The upper hull closes a toy vehicle and carries its turning turret. Datum: middle of the seam, z up, front at -y, in mm.

The turret's yoke rides on a face at z = 53 round (0, 43), 36 out to the front and 35 to the rear. Gate marks on its underside run at radius 24. Its hollow journal, 30 across at z = 53 and 30.3 at z = 38.5, hangs down there and ends in a gear 44.3 across. On the gear stands a lug, 6 wide and 3 high, at radius 17.6 to 20. It points forward and must be stopped 90° to each side. The gear's motor bracket has its top at z = 32 and holes at (±13, 69.4).

A hand on the barrel puts 7 N m on the yoke. The lower hull, 118 wide, meets you at z = 0 from y = -108 to 136; its sponsons widen it to 139 between y = ±30, and its bumper, 105 wide, reaches y = -111. Its screws arrive at (±42, -86, 12), (±43, 40, 25) and (±25, 88, 22). Two lamps, 8 wide, sit in the front at (±30.5, z 23), with a grille 40 wide between them. A tank neck of 10.8 rises at (0, 106), and its nozzle, 22.8 across, leaves the tail at z = 0, with an LED pocket 6 across on each side at x = ±13.6. Leg roots, 18 × 12, cross the flanks at y = ±13. Away from the yoke, stay below z = 57, where the turret's tail sweeps. We need 60,000 a year.

The yoke's tipping load wants a wide seat, so the deck rises into a collar 80 mm across, with its top at z = 53. A sleeve runs down from it to z = 38.7, just above the gear. Its bore is 30.3 mm at the top and widens with the mould's draft as the journal does, so the play stays near 0.3 mm all along.

A flat 1.25 mm top alone would be too weak for the collar: 7 N m tip the yoke over its front edge, the gear pulls up on the sleeve's rear with 7000 / (36 + 16) = 135 N, and the top would bend to about 90 MPa beside the sleeve, where ABS yields near 40. So eight radial ribs, 0.9 mm thick at their lower edge, run from the sleeve to the collar's wall and down to z = 43, which is 1.5 mm above the lug. Each stands 22.5° off the x or y direction to clear the motor's shaft; they bring the stress to about 16 MPa.

A groove 0.6 mm deep at radius 22 to 26 holds grease and lets the yoke's gate marks run free. Beside the sleeve, two ribs with buttresses meet the lug just past 90°.

The piece is moulded in ABS with 1.25 mm walls, parted on the seam. Six posts hang from the deck to the hull screws, and two more carry the motor bracket. Side cores form the lamp holes. One more on each flank forms the brow, 1.8 mm proud, and the panel sunk under it, which would lock in a mould that only opens along z. The tank's neck passes a hole of 11.6 mm. Panels and lines are sunk 0.35 mm into the outer faces. The feet of the sleeve and of the two rear hull posts have a 0.6 mm radius; those of the other six posts and of the ribs are sharp.

CAD program (FreeCAD, mm):

```python
"""Upper hull."""

import FreeCAD as App
import Part
from FreeCAD import Vector
from math import pi, radians, tan


def both_sides(*places):
    return [(way * p[0], *p[1:]) for p in places for way in (1, -1)]


WALL = 1.25
ETCH = 0.35
DRAFT = 1.0
FINE_DRAFT = 0.6
CORNER = 0.6  # radius at the foot of the walls, ribs and bosses inside a shell: half a wall
PILOT = 2.05
PILOT_DEPTH = 20
LEAD_IN = 0.3
POST = 4.8
AIM_MODULE, AIM_PINION_TEETH, AIM_TEETH, AIM_WIDTH = 0.8, 12, 54, 4  # pan and tilt
AIM_CENTRES = AIM_MODULE * (AIM_PINION_TEETH + AIM_TEETH) / 2
AIM_PINION_Z = (4.3, 9.6)
BRACKET = 2.8
BRACKET_EARS = 13
DECK = 43
HULL_HALF = 59
HULL_LEAN = (2, -12)
HULL_TOP = [(-108, 0), (136, 0, 7, 7), (135, 26, 6, 7), (119, DECK, 7, 11), (-8, DECK, 7, 11), (-48, 38, 7, 11), (-92, 19, 4, 5)]
BONNET, BONNET_HALF = [(-104, 7), (10, 19), (10, 42, 3, 3), (-18, 50, 5, 4), (-93, 33, 4, 4), (-104, 12)], 46
BUMPER, BUMPER_HALF = [(-111, 0), (-92, 0), (-92, 13, 2, 2), (-109.5, 13, 2, 2), (-110.9, 4)], 52.5
STRIP, STRIP_HALF, STRIP_PITCH = [(-111.8, 5), (-102, 2), (-102, 14.2), (-109, 14.2), (-111.6, 11.5)], 35, 8
RIDGE, RIDGE_X, RIDGE_GROOVE_Y = [(-90, 27), (-9, 37), (-9, 48, 2, 2), (-23, 54.5, 3, 3), (-81, 42, 2, 2), (-89.5, 33)], (26, 39), -52
HATCH, HATCH_HALF = [(-58, 31), (-15, 39), (-15.5, 50.4, 1, 1), (-20, 51.2, 1, 1), (-57, 42.8, 1, 1)], 15
HATCH_PANEL = [(-8, -54), (8, -54), (12, -36), (10, -23), (-10, -23), (-12, -36)]  # in x and y
HOOD, HOOD_X = [(-104.4, 9), (-84, 9), (-84, 29.5, 3, 3), (-102, 29.5, 1, 1), (-104, 27.5)], (23.5, 37.5)
FIN, FIN_X = [(88, 31), (128, 31), (127.5, 36), (124, 54, 2, 2), (100, 54, 2, 2), (89, 45)], (30, 45)
SPONSON_TOP = [(-30, 0), (30, 0, 2, 2), (29, 33, 2, 2), (23, 39, 3, 4), (-23, 39, 2, 2), (-29, 33, 2, 2)]
SPONSON_HALF = 69.5
ARCH = [(-86, 0), (-77, 8), (-44, 22), (-33, 22), (-32.5, 0)]  # on each side, under a raised brow
BROW, BROW_HEIGHT = [(-95, 0), *ARCH, (-29.4, 0), (-28.4, 27), (-46, 27), (-83, 11.5)], 1.8
SIDE_PANEL = [(-80, -1), (-36, -1), (-36, 18), (-43, 18), (-73, 5.5)]
PAN_Y, COLLAR_TOP, COLLAR_R, COLLAR_NOTCHES = 43, 53, 40, (-42, -26, -10, 6)
COLLAR_GROOVE, COLLAR_GROOVE_DEPTH = (22, 26), 0.6  # under the yoke: holds the grease, and the yoke's gate marks run free in it
COLLAR_RIBS, COLLAR_RIB = 8, 0.9  # under the collar's top, which the yoke's tipping load would bend
LAMP_X, LAMP_Y, LAMP_Z, LAMP_W, LAMP_H = 30.5, (-106.5, -99), 23, 8, 8  # Z: centre of the arch; H: its straight part
GRILLE_Y = (-98, -82)
GRILLE_Z = 23
GRILLE_HALF = 20
HULL_SCREWS = both_sides((42, -86, 12), (43, 40, 25), (25, 88, 22))  # x, y, height of the joint
FILLER = (0, 106)
FILLER_BORE = 8
ATOMISER_D = 19
NOZZLE_END = 139
TAIL_LED_X = 13.6
TAIL_LED_Y = 131
ROOT_Y = (-22, -4)
ROOT_HEIGHT = 12
PAN_JOURNAL = 30
PAN_GEAR_Z = -18.5
PAN_MOTOR_Z = PAN_GEAR_Z - AIM_PINION_Z[0] - 1
PAN_LUG = 6


def point(axis, station, u, v):
    """A point at a station along an axis; u and v are the two other coordinates, in the order x, y, z."""
    return Vector(*{"x": (station, u, v), "y": (u, station, v), "z": (u, v, station)}[axis])


def oblong(u0, u1, v0, v1, about=(0, 0)):
    return [(about[0] + u, about[1] + v) for u, v in ((u0, v0), (u1, v0), (u1, v1), (u0, v1))]


def centred(width, height, about=(0, 0)):
    return oblong(-width / 2, width / 2, -height / 2, height / 2, about)


def grown(outline, by):
    """A polygon with every side moved outward."""
    turn = 1 if sum(a[0] * b[1] - a[1] * b[0] for a, b in zip(outline, outline[1:] + outline[:1])) > 0 else -1
    corners = []
    for a, b, c in zip(outline[-1:] + outline[:-1], outline, outline[1:] + outline[:1]):
        m = Vector(b[1] - a[1], a[0] - b[0], 0).normalize()
        n = Vector(c[1] - b[1], b[0] - c[0], 0).normalize()
        out = (m + n) * (turn * by / (1 + m.dot(n)))
        corners.append((b[0] + out.x, b[1] + out.y))
    return corners


def gain(length, draft=FINE_DRAFT):
    return abs(length) * tan(radians(draft))


def polygon(corners):
    return Part.Face(Part.makePolygon([*corners, corners[0]]))


def tapered(axis, outline, small, big, draft=FINE_DRAFT):
    """A drafted extrusion: the outline lies at station small and grows toward station big."""
    near = [point(axis, small, *p) for p in outline]
    far = [point(axis, big, *p) for p in grown(outline, gain(big - small, draft))]
    sides = [(near[k - 1], near[k], far[k], far[k - 1]) for k in range(len(near))]
    solid = Part.Solid(Part.Shell([polygon(corners) for corners in (near, far, *sides)]))
    if solid.Volume < 0:
        solid.reverse()
    return solid


def straight(axis, outline, start, end):
    return polygon([point(axis, start, *p) for p in outline]).extrude(point(axis, end - start, 0, 0))


def peg(axis, centre, d, small, big, draft=FINE_DRAFT):
    """A boss or cored hole: d across at station small, growing toward station big."""
    base, way, length = point(axis, small, *centre), point(axis, big - small, 0, 0), abs(big - small)
    if draft:
        return Part.makeCone(d / 2, d / 2 + gain(length, draft), length, base, way)
    return Part.makeCylinder(d / 2, length, base, way)


def rod(axis, centre, d, start, end):
    return peg(axis, centre, d, start, end, 0)


def turned(axis, profile, centre=(0, 0)):
    """A body of revolution from (station, radius) corners."""
    section = polygon([point(axis, s, centre[0], centre[1] + r) for s, r in profile])
    return section.revolve(point(axis, 0, *centre), point(axis, 1, 0, 0), 360)


def seam_turned(body, angle=180 / COLLAR_RIBS):
    """A round body on the pan axis, turned so that a rib or a post covers its seam."""
    return body.rotated(Vector(0, PAN_Y, 0), Vector(0, 0, 1), angle)


def beyond(axis, station, way):
    """All that lies past a plane."""
    return straight(axis, centred(700, 700), station, station + way * 300)


def opposite(*bodies):
    """The bodies, and their images on the vehicle's other side."""
    return [*bodies, *(body.mirror(Vector(0, 0, 0), Vector(1, 0, 0)) for body in bodies)]


def joined(*bodies):
    return bodies[0].fuse(list(bodies[1:])).removeSplitter()


def faceted(outline, x0, x1, inset=0.0, lean=0.0):
    """A faceted body from x0 to x1. lean tips its flat sides in as they rise (as they fall, if negative).
    inset gives the room inside a wall."""
    planes, slope = [], tan(radians(lean))
    for x, way in ((x0, -1), (x1, 1)):
        planes.append((Vector(x, 0, 0), Vector(way, 0, slope)))
        for a, b in zip(outline, outline[1:] + outline[:1]):
            out = Vector(0, b[1] - a[1], a[0] - b[0]).normalize()
            if way == -1:
                planes.append((Vector(0, *a[:2]), out))
            if len(a) > 2:
                p, q = (Vector(x - way * (c[1] * slope + a[3]), *c[:2]) for c in (a, b))
                inner = Vector(0, *a[:2]) - out * a[2]
                normal = (q - p).cross(inner + Vector(x - way * inner.z * slope, 0, 0) - p)
                planes.append((p, normal if normal.dot(out) > 0 else normal * -1))
    block = Part.makeBox(600, 600, 600, Vector(-300, -300, -300))
    for at, normal in planes:
        normal.normalize()
        on_seam = at.z == 0 and abs(normal.z) > 0.999  # the hull is open at its seam
        outside = Part.makeBox(2000, 2000, 1000, Vector(-1000, -1000, 0))
        outside.Placement = App.Placement(at - normal * (0 if on_seam else inset), App.Rotation(Vector(0, 0, 1), normal))
        block = block.cut(outside)
    return block.Solids[0]


def is_round_foot(edge):
    """The feet of the round bosses and drums that stand free; not those of pilot holes."""
    level = any(abs(edge.CenterOfMass.z - floor) < 0.001 for floor in (DECK - WALL, COLLAR_TOP - WALL))
    return level and len(edge.Vertexes) == 1 and edge.BoundBox.ZLength < 0.01 and pi * PILOT < edge.Length < 2 * pi * (COLLAR_GROOVE[0] - 2)


def is_front_foot(edge):
    """The inside corners in which the front walls stand on the floors of the bumper and the grille pocket."""
    at, box = edge.CenterOfMass, edge.BoundBox
    return box.YLength < 0.01 and box.ZLength < 0.01 and any(
        abs(at.z - floor) < 0.001 and at.y < limit
        for floor, limit in ((BUMPER[2][1] - WALL, LAMP_Y[0]), (GRILLE_Z - WALL, sum(GRILLE_Y) / 2)))


def socket(axis, centre, d, mouth, floor, draft=FINE_DRAFT):
    """A cored hole with a lead-in: d across at its floor, growing toward its mouth."""
    r, way = d / 2 + gain(mouth - floor, draft), 1 if floor > mouth else -1
    return turned(axis, [(floor, 0), (floor, d / 2), (mouth + way * LEAD_IN, r), (mouth, r + LEAD_IN), (mouth - way * 0.1, r + LEAD_IN), (mouth - way * 0.1, 0)], centre)


def post(axis, centre, tip, root):
    """A screw post with its pilot hole."""
    way, depth = (1 if root > tip else -1), min(abs(root - tip), PILOT_DEPTH)
    return peg(axis, centre, POST, tip, root).cut(socket(axis, centre, PILOT - 2 * gain(depth), tip, tip + way * depth))


def upper_hull_body(inset=0.0):
    across = [(HULL_TOP, HULL_HALF), (BONNET, BONNET_HALF), (BUMPER, BUMPER_HALF), (HATCH, HATCH_HALF), (SPONSON_TOP, SPONSON_HALF)]
    sides = [faceted(outline, x0 - gain(outline[-1][1], DRAFT), x1 + gain(outline[-1][1], DRAFT), inset, lean=DRAFT)
             for outline, (x0, x1) in ((RIDGE, RIDGE_X), (HOOD, HOOD_X), (FIN, FIN_X))]
    r, top = COLLAR_R - inset, COLLAR_TOP - inset
    collar_foot = turned("z", [(DECK - 8, 0), (DECK - 8, r + 3.3), (top - 6.5, r + 3), (top - 6.5, 0)], (0, PAN_Y))
    collar = turned("z", [(top - 6.5, 0), (top - 6.5, r + 3), (top - 4, r + 0.3), (top - 1.2, r), (top, r - 1.2), (top, 0)], (0, PAN_Y))
    return joined(*(faceted(outline, -half, half, inset, lean=HULL_LEAN[0]) for outline, half in across), *opposite(*sides),
                  seam_turned(collar_foot, -94), seam_turned(collar))


def hull_side(outline, low, high):
    """A patch on the upper hull's left side, from low to high off its surface."""
    layer = faceted(centred(400, 200), 0, HULL_HALF + high, lean=HULL_LEAN[0]).cut(faceted(centred(400, 200), 0, HULL_HALF + low, lean=HULL_LEAN[0]))
    return straight("x", outline, HULL_HALF - 8, HULL_HALF + 8).common(layer).Solids[0]


def lamp_arch(play, front, back):
    """The outline of a lamp lens about the centre of its arch, along y."""
    half = LAMP_W / 2 + play
    return joined(peg("y", (0, 0), 2 * half, back, front), tapered("y", oblong(-half + 0.01, half - 0.01, -LAMP_H - play, -0.2), back, front))


def lamp_holes():
    return [lamp_arch(0.05, LAMP_Y[0] - 2, LAMP_Y[1]).translated(Vector(x, 0, LAMP_Z)) for x in (LAMP_X, -LAMP_X)]


def grille_pocket(by=0.0):
    return tapered("z", grown(oblong(-GRILLE_HALF, GRILLE_HALF, GRILLE_Y[0] - 3, GRILLE_Y[1]), by), GRILLE_Z - by, COLLAR_TOP + 5, DRAFT)


def nozzle_outline(play, start, end):
    return [rod("y", (x, 0), d + 2 * play, end, start) for x, d in ((0, ATOMISER_D + 3.8), *both_sides((TAIL_LED_X, 6.2)))]


def root_notches():
    return [tapered("z", oblong(sx * (HULL_HALF - 4), sx * (SPONSON_HALF + 2), sy * (ROOT_Y[0] - 0.4), sy * (ROOT_Y[1] + 0.4)), ROOT_HEIGHT + 0.1, -1)
            for sx in (1, -1) for sy in (1, -1)]


def collar_groove(wall=0.0):
    (inner, outer), floor, top = COLLAR_GROOVE, COLLAR_TOP - COLLAR_GROOVE_DEPTH, COLLAR_TOP + 1
    return seam_turned(turned("z", grown([(floor, inner), (floor, outer), (top, outer + top - floor), (top, inner - top + floor)], wall), (0, PAN_Y)))


def about_pan(body, angle=0):
    """A body drawn about the origin, turned and moved to the pan axis."""
    return body.rotated(Vector(0, 0, 0), Vector(0, 0, 1), angle).translated(Vector(*pan, 0))


sleeve_end, pan = COLLAR_TOP + PAN_GEAR_Z + AIM_WIDTH + 0.2, (0, PAN_Y)
face = PAN_LUG / 2 + 0.3  # the pan stop, with a buttress behind it
corners = [(PAN_JOURNAL / 2 + 1, face), (20.2, face), (20.2, face + 8), (18.8, face + 8), (18.8, face + WALL), (PAN_JOURNAL / 2 + 1, face + WALL)]
stop = tapered("z", corners, sleeve_end + 0.4, COLLAR_TOP - 0.5)
web = [(PAN_JOURNAL / 2 + 1, DECK - 1), (COLLAR_R + 2.4, DECK - 1), (COLLAR_R + 2.4, DECK + 2.8), (COLLAR_R - 0.4, COLLAR_TOP - 4.6),
       (COLLAR_R - 0.8, COLLAR_TOP - 0.8), (PAN_JOURNAL / 2 + 1, COLLAR_TOP - 0.8)]  # in x and z: from within the sleeve to within the collar's wall
rib = straight("y", web, -2, 2).common(tapered("z", oblong(0, COLLAR_R + 10, -COLLAR_RIB / 2, COLLAR_RIB / 2), DECK, COLLAR_TOP)).Solids[0]

room = upper_hull_body(WALL)
room = room.cut([grille_pocket(WALL), collar_groove(WALL), seam_turned(peg("z", pan, PAN_JOURNAL + 4, sleeve_end, COLLAR_TOP))]).removeSplitter()
room = room.cut([post("z", (x, y), joint, COLLAR_TOP) for x, y, joint in HULL_SCREWS]).removeSplitter()
room = room.cut([post("z", (x, PAN_Y + AIM_CENTRES), COLLAR_TOP + PAN_MOTOR_Z + BRACKET, COLLAR_TOP) for x in (BRACKET_EARS, -BRACKET_EARS)]).removeSplitter()

# the ribbed strip on the bumper
strip = joined(faceted(STRIP, -STRIP_HALF, STRIP_HALF, lean=DRAFT).cut(beyond("y", LAMP_Y[0] - 0.2, 1)),
               straight("x", [(-111.8, 5), (-110, 4.5), (-110, 0), (-111, 0), (-111.9, 0)], -STRIP_HALF, STRIP_HALF))
notch = turned("z", [(DECK + 0.6, COLLAR_R + 2.7), (COLLAR_TOP - 6.5, COLLAR_R + 2.6), (COLLAR_TOP - 4.2, COLLAR_R + 0.6), (COLLAR_TOP, COLLAR_R + 6), (DECK + 0.6, COLLAR_R + 6)])
notch = notch.common(tapered("z", oblong(COLLAR_R - 2, COLLAR_R + 8, -1, 1), DECK, COLLAR_TOP, DRAFT)).Solids[0]
body = upper_hull_body()
skin = body.cut(body.translated(Vector(0, 0, -ETCH)))
groove, hatch = (skin.common(straight("z", outline, DECK - 2, 60)).Solids[0]
                 for outline in (oblong(RIDGE_X[0] + 1.5, RIDGE_X[1] - 1.5, -0.7, 0.7, (0, RIDGE_GROOVE_Y)), HATCH_PANEL))

hull = joined(body, strip, *opposite(hull_side(BROW, -0.5, BROW_HEIGHT)))
hull = hull.cut(room).removeSplitter()
hull = hull.makeFillet(CORNER, [edge for edge in hull.Edges if is_round_foot(edge) or is_front_foot(edge)])
hull = joined(hull, *(about_pan(side) for side in opposite(stop)))
hull = joined(hull, *(about_pan(rib, 360 * (k + 0.5) / COLLAR_RIBS) for k in range(COLLAR_RIBS)))  # clear of the pan motor's shaft
hull = hull.cut([grille_pocket(), collar_groove(), hatch, *lamp_holes(), *opposite(hull_side(SIDE_PANEL, -ETCH, 1), groove)]).removeSplitter()
hull = hull.cut([about_pan(notch, turn) for angle in COLLAR_NOTCHES for turn in (angle, 180 - angle)]).removeSplitter()
hull = hull.cut([straight("x", [(-113, 5), (-111.2, 5), (-111, 11.3), (-108.8, 13.6), (-106, 13.6), (-106, 16), (-113, 16)], x - 0.5, x + 0.5)
                 for x in (STRIP_PITCH * (k - 2.5) for k in range(6))]).removeSplitter()
hull = hull.cut([peg("z", pan, PAN_JOURNAL + 0.3, COLLAR_TOP + 1, sleeve_end - 1), rod("z", FILLER, FILLER_BORE + 3.6, DECK - 4, DECK + 2)]).removeSplitter()
hull = hull.cut([*root_notches(), *nozzle_outline(0.2, TAIL_LED_Y, NOZZLE_END)]).removeSplitter()

result = hull
Part.show(result)
```
